- Upper shell of a small flight controller's case.
- Datum: case centre, z 0 at the case's underside.
- Lower shell: meets this one at z 9, where it is 33 x 46 mm outside with 1.5 mm walls.
- Four thread-forming screws, 1.7 mm, come up from below at x ±13.5, y ±17.7, and reach z 13.8.
- Circuit board, 27 x 34 mm, top face at z 14.0. Its corners are notched at x ±11.3, y ±15.3 to clear this shell's screw bosses, which stop the board when plugs are pushed in. The lower shell supports it at x ±13.7, y ±10.3; it must not lift when plugs are pulled.
- Solder tails on the board reach z 15.8.
- A pin block fills each end, 22.9 mm wide, from z 5.2 to z 12.8.
- A cable tie pulls down across the top. A label goes there too.
- Room above: up to z 20.
- 10,000 a year, from a mould without slides.

The tails reach z 15.8, so I set the ceiling at 16.5 and the outside at 18, with 1.5 mm of wall. ABS moulds cleanly at that thickness and takes thread-forming screws.

With no slides, everything must draw along z. The walls lean 1 degree from the seam. The end openings are widest at the seam, and their edges lean 4 degrees, because there the two mould halves shut against each other and would scuff on a steeper face.

Four bosses take the screws. Their holes taper from about 1.4 to 1.26 mm, and each screw engages 4.8 mm, nearly three diameters. Four short ribs come down to z 14.0 directly over the lower shell's supports, so the board is pinched there and not bent.

The inside corner between ceiling and walls has a 0.75 mm radius, which helps the shell bear the tie's pull. A recess 0.3 mm deep protects the label's edges; under it the ceiling is 1.2 mm thick.

The model, in CadQuery:

```python
"""Controller top."""

import math
import cadquery as cq

DRAFT, SHUT_DRAFT = 1, 4  # of walls, and of edges along which a mould's halves shut on each other
FC = (33, 46, 18)
FC_WALL = 1.5
FC_CORNER = 2.5
CASE_FILLET = FC_WALL / 2  # inside, between ceiling and walls
CASE_SCREW = (1.7, 12)
CASE_SCREW_AT = (13.5, 17.7)
CASE_BOSS = (3.7, 4.2)
PITCH = 2.54
BLOCK_WINDOW = (23, 8.4)
MAIN_BOARD = (27, 34, 1.2)
MAIN_NOTCH = (11.3, 15.3)
MAIN_Z = FC[2] / 2 + 1.5 * PITCH
CASE_SCREWS = [(a * CASE_SCREW_AT[0], b * CASE_SCREW_AT[1]) for a in (1, -1) for b in (1, -1)]
CASE_POSTS = [(a * (FC[0] / 2 - FC_WALL - 1.3), b * (MAIN_NOTCH[1] - 5)) for a in (1, -1) for b in (1, -1)]
SLOPE, SHUT_SLOPE = (math.tan(math.radians(angle)) for angle in (DRAFT, SHUT_DRAFT))


def oblong(width, height, radius, z):
    """A rectangle with rounded corners, at a height."""
    sketch = cq.Sketch().rect(width, height)
    if radius:
        sketch = sketch.vertices().fillet(radius).reset()
    return sketch.moved(cq.Location((0, 0, z)))


def tapered(*sketches):
    return cq.Workplane("XY").placeSketch(*sketches).loft(ruled=True)


def case_plan(z, inset):
    """The case's outline, drafted both ways from the seam."""
    less = inset + SLOPE * abs(z - FC[2] / 2)
    return oblong(FC[0] - 2 * less, FC[1] - 2 * less, max(FC_CORNER - inset, 0.8), z)


def case_window():
    """The openings for the pin blocks, widest at the seam; the steel that forms them leans on all four sides."""
    width, height = BLOCK_WINDOW
    return tapered(*(oblong(width + more, FC[1] + more, 0, FC[2] / 2 + z) for z, more in ((-height / 2, 0), (0, SHUT_SLOPE * height), (height / 2, 0))))


def case_half(outside, inside):
    seam = FC[2] / 2
    end = ">Z" if outside > seam else "<Z"
    cavity = tapered(case_plan(seam, FC_WALL), case_plan(inside, FC_WALL)).faces(end).edges().fillet(CASE_FILLET)
    boss = tapered(
        oblong(*CASE_BOSS, 1.2, seam),
        oblong(CASE_BOSS[0] + 0.2, CASE_BOSS[1] + 0.2, 1.2, (inside + outside) / 2),
    )
    return (
        tapered(case_plan(seam, 0), case_plan(outside, 0))
        .faces(end).edges().chamfer(0.5)
        .cut(cavity)
        .cut(case_window())
        .union(cq.Workplane("XY").pushPoints(CASE_SCREWS).eachpoint(boss.val()))
    )


half = case_half(FC[2], FC[2] - FC_WALL)

# label recess
recess = cq.Workplane("XY", origin=(0, 0, FC[2])).rect(FC[0] - 5, FC[1] - 5).extrude(-0.3).edges("|Z").fillet(1.5)

# ribs that hold the board down
rib = tapered(oblong(3, 0.9, 0.3, MAIN_Z + MAIN_BOARD[2]), oblong(3.2, 1, 0.3, FC[2] - 1))

screw_hole = cq.Solid.makeCone(
    0.41 * CASE_SCREW[0], 0.37 * CASE_SCREW[0], FC[2] / 2 - FC_WALL - 0.5, pnt=cq.Vector(0, 0, FC[2] / 2)
)

top = (
    half.cut(recess)
    .union(cq.Workplane("XY").pushPoints(CASE_POSTS).eachpoint(rib.val()))
    .cut(cq.Workplane("XY").pushPoints(CASE_SCREWS).eachpoint(screw_hole))
    .mirror("XZ")
)

result = top
```
